- A cover that closes the back of a paint can compartment; taken off by hand at every can change.
- Datum: foot of its inner face at mid-width. It leans forward 9.5 degrees; heights run up the panel.
- Side walls: inner faces 199.4 mm apart.
- Ledge at the foot: two slots, 25 x 3.1 mm, centred 50 mm either side.
- Hand screws: M5, through each side wall, 80 mm up and 25 mm forward of the inner face. Nothing can be held behind them.
- Can: upright, 186 mm wide, rear face 34 mm ahead of the datum, corners rounded 26 mm, shoulder 204 mm above the ledge.
- Cover at least 280 mm of height.
- Paint splash, rain, hose water; no load but handling.
- 400 per year.

Since the user lifts this off with one hand, I keep it light: 1.9 mm 5052, about 0.4 kg, cut by laser and folded on the brake.

Two tabs, 24 mm wide and 8 mm deep, drop into the ledge's slots and hold the foot. Only two screws are then needed. They enter clinch nuts in the side flanges, so no loose nut can fall into the compartment. Over the flanges the panel measures 198.6 mm, which leaves 0.4 mm a side.

The flanges stiffen the thin sheet, but the panel leans towards the can. At the screws they are 32 mm wide. From 140 to 215 mm up they narrow to 13 mm, which keeps them behind the can's rounded corners; at full width they would run beside its flat side with under 5 mm to spare. A 42 mm flange stiffens the top edge, 294 mm up.

CAD program (CadQuery, mm):

```python
"""Rear panel. Lifts out to change the can: two tabs at its foot, two thumb screws at its sides. Flanges and screws stay behind the can's rounded corners."""

import cadquery as cq

SIDES = -1, 1
SKIN = 1.9
SHEET = 2.28
CLINCH = {4: (5.4, 7.9, 2), 5: (6.4, 8.7, 2)}  # hole, body, height
LEG_Y = 210
SLEEVE_D = 38.1
PAINT_RIGHT, PAINT_LEFT = LEG_Y - SLEEVE_D / 2, -13
PAINT_HALF = (PAINT_RIGHT - PAINT_LEFT) / 2 - SHEET
PANEL_H = 290
PANEL_FLANGE = 42
PANEL_PLAY = 0.4
PANEL_TAB_Y, PANEL_TAB, PANEL_SCREW = 50, (24, 8), (80, 25)
PANEL_SIDE = [(5, 32), (95, 32), (140, 13), (215, 13), (240, PANEL_FLANGE)]  # up the panel, width of its side flanges

half, (tab, drop) = PAINT_HALF - PANEL_PLAY - 2 * SKIN, PANEL_TAB
outline = [(PANEL_TAB_Y - tab / 2, 0), (PANEL_TAB_Y - tab / 2 + 1, -drop), (PANEL_TAB_Y + tab / 2 - 1, -drop), (PANEL_TAB_Y + tab / 2, 0),
           (half - 3, 0), (half - 3, 5), (half, 5), (half, PANEL_H - 2.5), (half - 2.5, PANEL_H - 2.5), (half - 2.5, PANEL_H)]
panel = cq.Workplane("XY").polyline([(s * u, v) for s in SIDES for u, v in outline[::s]]).close().extrude(SKIN)

# side flanges
side = [(5, 0), *PANEL_SIDE, (PANEL_H - 2.5, PANEL_FLANGE), (PANEL_H - 2.5, 0)]
side_bend = (
    cq.Workplane("YZ", origin=(half, 0, 0))
    .polyline([(5, 0), (PANEL_H - 2.5, 0), (PANEL_H - 2.5, SKIN), (5, SKIN)])
    .close()
    .revolve(90, (0, -SKIN), (1, -SKIN))
)
side_flange = (
    cq.Workplane("YZ", origin=(half + SKIN, 0, 0))
    .polyline([(y, -SKIN - width) for y, width in side])
    .close()
    .extrude(SKIN)
    .edges("|X and (not >Z)")
    .fillet(3)
)
for part in (side_bend, side_flange):
    panel = panel.union(part).union(part.mirror("YZ"))

# top flange
top_bend = (
    cq.Workplane("XZ", origin=(0, PANEL_H, 0))
    .center(0, SKIN / 2)
    .rect(2 * half - 5, SKIN)
    .revolve(90, (0, -1.5 * SKIN), (-1, -1.5 * SKIN))
)
top_flange = (
    cq.Workplane("XZ", origin=(0, PANEL_H + SKIN, 0))
    .center(0, -SKIN - PANEL_FLANGE / 2)
    .rect(2 * half - 5, PANEL_FLANGE)
    .extrude(-SKIN)
    .edges("|Y")
    .edges("<Z")
    .fillet(3)
)
panel = panel.union(top_bend).union(top_flange)

# thumb screws
screws = (
    cq.Workplane("YZ")
    .center(PANEL_SCREW[0], -PANEL_SCREW[1])
    .circle(CLINCH[5][0] / 2)
    .extrude(PAINT_HALF, both=True)
)
result = panel.cut(screws)
```
